- Carries two folding propeller blades on a drone's motor.
- z = 0 is the motor bell's flat top.
- Bell: four tapped M3 holes on an 18 mm circle. At its centre a shaft head, 12 mm across, stands 1.5 mm high.
- Blades: each turns on a bush 26 mm from the centre, on opposite sides. The roots are 24 mm round and 6.5 mm thick, with a 0.5 mm shim on each face.
- Bushes: an 8.02 mm shank pressed in from below, with a flange of 10 x 1 mm that must clear the bell.
- A separate plate lies over the blades and shares their pull. The four screws pass through it.
- Loads: 1.9 kN outward from each blade at 6,198 rpm; 3.3 N m of torque; 111 N of thrust.
- Outdoors, with spray mist.
- 18,000 a year.

The blades' pull governs. With half of it in this piece, 950 N crosses the bar beside each bush hole: (16 - 8) x 4 = 32 mm², so 30 MPa. A380 carries that, and die-casting gives the shape at 18,000 a year. Only the holes for screws and bushes are machined, as the balance depends on their places.

A round foot, 30 mm across, lifts the bar 1.5 mm off the bell, which leaves 0.5 mm under the bushes' flanges. A recess of 12.25 x 2 mm clears the shaft's head.

Between the blades a square post, 20 mm wide, rises 7.5 mm from the bar. That is one root and two shims, so the upper plate lands on the post as the shims take up the root. The post stays 4 mm clear of the roots as they turn. It is hollowed to 12 mm to save weight. The screws pass through its corners in 3.4 mm holes.

CAD program (FreeCAD, mm):

```python
"""Hub."""

import math
import FreeCAD as App
import Part
from FreeCAD import Vector

BLADE_BOLT_R = 26
CAST_DRAFT = math.tan(math.radians(2.5))
M3_CLEAR = 3.4
BELL_TOP = 47
SHAFT_HEAD = (12, 1.5)
HUB_PCD = 18
HUB_D = 30
HUB_W = 16
HUB_FOOT = 1.5
HUB_T = 4
HUB_SCREW_ANGLES = (45, 135, 225, 315)
ROOT_T = 6.5
POST_W = 20
BUSH_D = 8
ROOT_HOLE = 8.2
SHIM = (16, ROOT_HOLE, 0.5)  # outside, bore, thickness
HUB_FACE = BELL_TOP + HUB_FOOT + HUB_T
PLATE_Z = HUB_FACE + 2 * SHIM[2] + ROOT_T
UP, DOWN = Vector(0, 0, 1), Vector(0, 0, -1)


def pin(at, way, d, length, draft=0.0):
    """A round pin or hole of diameter d at its start, narrowing along way."""
    if draft:
        return Part.makeCone(d / 2, d / 2 - draft * length, length, at, way)
    return Part.makeCylinder(d / 2, length, at, way)


def hub_bar():
    """The bar of the hub, with a round end at each blade bolt, narrowing upward."""
    low, high = HUB_W / 2, HUB_W / 2 - CAST_DRAFT * HUB_T
    top = HUB_FOOT + HUB_T
    x = -BLADE_BOLT_R
    section = Part.makePolygon([
        Vector(x, -low, HUB_FOOT),
        Vector(x, low, HUB_FOOT),
        Vector(x, high, top),
        Vector(x, -high, top),
        Vector(x, -low, HUB_FOOT),
    ])
    middle = Part.Face(section).extrude(Vector(2 * BLADE_BOLT_R, 0, 0))
    centre = Vector(BLADE_BOLT_R, 0, HUB_FOOT)
    right = Part.makeCone(low, high, HUB_T, centre, UP, 180).rotated(centre, UP, -90)
    left = right.rotated(Vector(0, 0, 0), UP, 180)
    return middle.multiFuse([right, left]).removeSplitter()


def hub_casting():
    """The lower hub plate with the post between the blade roots; z = 0 on the bell."""
    top, post, half = HUB_FOOT + HUB_T, PLATE_Z - BELL_TOP, POST_W / 2
    foot = Part.makeCone(HUB_D / 2 - 0.1, HUB_D / 2, HUB_FOOT)
    disc = Part.makeCone(HUB_D / 2, HUB_D / 2 - 0.2, HUB_T, Vector(0, 0, HUB_FOOT))

    # the wedge narrows along y, so it is turned upright
    end = half - CAST_DRAFT * (post - top)
    block = Part.makeWedge(-half, 0, -half, -end, -end, half, post - top, half, end, end)
    block = block.rotated(Vector(0, 0, 0), Vector(1, 0, 0), 90).translated(Vector(0, 0, top))

    hub = hub_bar().multiFuse([foot, disc, block]).removeSplitter()
    hub = hub.cut(pin(Vector(0, 0, post), DOWN, 12, post - top, CAST_DRAFT))
    return hub.cut(pin(Vector(0, 0, 0), UP, SHAFT_HEAD[0] + 0.25, SHAFT_HEAD[1] + 0.5, CAST_DRAFT))


hub = hub_casting()
through = PLATE_Z - BELL_TOP + 2
for angle in HUB_SCREW_ANGLES:
    a = math.radians(angle)
    at = Vector(HUB_PCD / 2 * math.cos(a), HUB_PCD / 2 * math.sin(a), -1)
    hub = hub.cut(pin(at, UP, M3_CLEAR, through))
for x in (-BLADE_BOLT_R, BLADE_BOLT_R):
    hub = hub.cut(pin(Vector(x, 0, -1), UP, BUSH_D, through))

result = hub.removeSplitter()
Part.show(result)
```
